Design the sliding guide for a height-adjustable chest support. An anodised aluminium column, 70 mm wide, moves vertically between two square steel posts. Each side of the column has a groove 20 mm wide and 8 mm deep. Measured from the column's middle, the posts' inner faces are at 66 mm. Their walls are 4 mm thick and can be reached from inside the tube.

Leave 0.5 to 2.5 mm at the post for shims, because the posts are welded and scatter. Guides sit in pairs at two heights. The column travels 125 mm at 6 mm/s, and its lower end stops 15 mm below the middle of the lower guides. Each upper guide takes up to 685 N fore and aft. No grease, please: clothes touch this area. Yearly need: 2,400.

Acetal slides dry on anodised aluminium, so no grease is needed. I mill the key from a block, since one constant outline gives every working face.

The nose is 19.4 mm wide in the 20 mm groove and stops 0.3 mm short of its floor, so the play is 0.3 mm a side. About 5.7 mm of flat flank bears over the 30 mm height: 685 ÷ (5.7 × 30) = 4 MPa. The 30 mm height also means that the lower key is still fully covered when the column is at its top.

Towards the post the body widens to 28 mm, for a steadier seat. It ends 64.5 mm from the middle, which leaves room for a 1.5 mm nominal shim. Two M5 threads, 14 mm apart and 20 mm deep, take screws from inside the post. Two screws stop the key from turning, and the deep threads suit the soft plastic.

The model, in OpenSCAD:

```openscad
// Guide key.

$fn = 96;

SIDES = [1, -1];  // above and below the key's middle
POST = 40;
POST_X = 86;
POST_IN = POST_X - POST / 2;
COLUMN_W = 70;
GROOVE_W = 20;
GROOVE_DEEP = 8;
GUIDE_H = 30;
GUIDE_SCREW = 7;
GUIDE_SCREW_D = 5;
GUIDE_SCREW_DEEP = 20;
GUIDE_PLAY = 0.3;
GUIDE_SHIM = 1.5;  // shims of 0.5 to 2.5, in steps of 0.25, are picked to suit the welded posts
GUIDE_W = 28;
eps = 0.01;

function heading(from, to) = atan2(to.y - from.y, to.x - from.x);
function left(angle) = [-sin(angle), cos(angle)];

// The points that round one corner (u, v, radius) between its neighbours.
function arc(before, corner, after) =
    let (
        start = heading(before, corner),
        change = heading(corner, after) - start,
        turn = atan2(sin(change), cos(change)),
        r = sign(turn) * corner.z,
        p = [corner.x, corner.y],
        centre = p - r * tan(turn / 2) * [cos(start), sin(start)] + r * left(start),
        steps = ceil($fn * abs(turn) / 360)
    )
    [for (i = [0:steps]) centre - r * left(start + turn * i / steps)];

// A face through corners (u, v, radius).
module rounded(corners) {
    n = len(corners);
    polygon([
        for (k = [0:n - 1])
            each arc(corners[(k + n - 1) % n], corners[k], corners[(k + 1) % n])
    ]);
}

module guide_outline() {
    nose = COLUMN_W / 2 - GROOVE_DEEP + GUIDE_PLAY;
    half = GROOVE_W / 2 - GUIDE_PLAY;
    side = [
        [nose, half, 1],
        [40, half, 8],
        [48, GUIDE_W / 2, 3],
        [POST_IN - GUIDE_SHIM, GUIDE_W / 2, 1]
    ];
    rounded([
        for (c = side) [c.x, -c.y, c.z],
        for (k = [len(side) - 1:-1:0]) side[k]
    ]);
}

module guide_holes() {
    for (s = SIDES)
        translate([POST_IN - GUIDE_SHIM - GUIDE_SCREW_DEEP, 0, s * GUIDE_SCREW])
            rotate([0, 90, 0])
                cylinder(d = GUIDE_SCREW_D, h = GUIDE_SCREW_DEEP + eps);
}

difference() {
    linear_extrude(height = GUIDE_H, center = true)
        guide_outline();
    guide_holes();
}
```
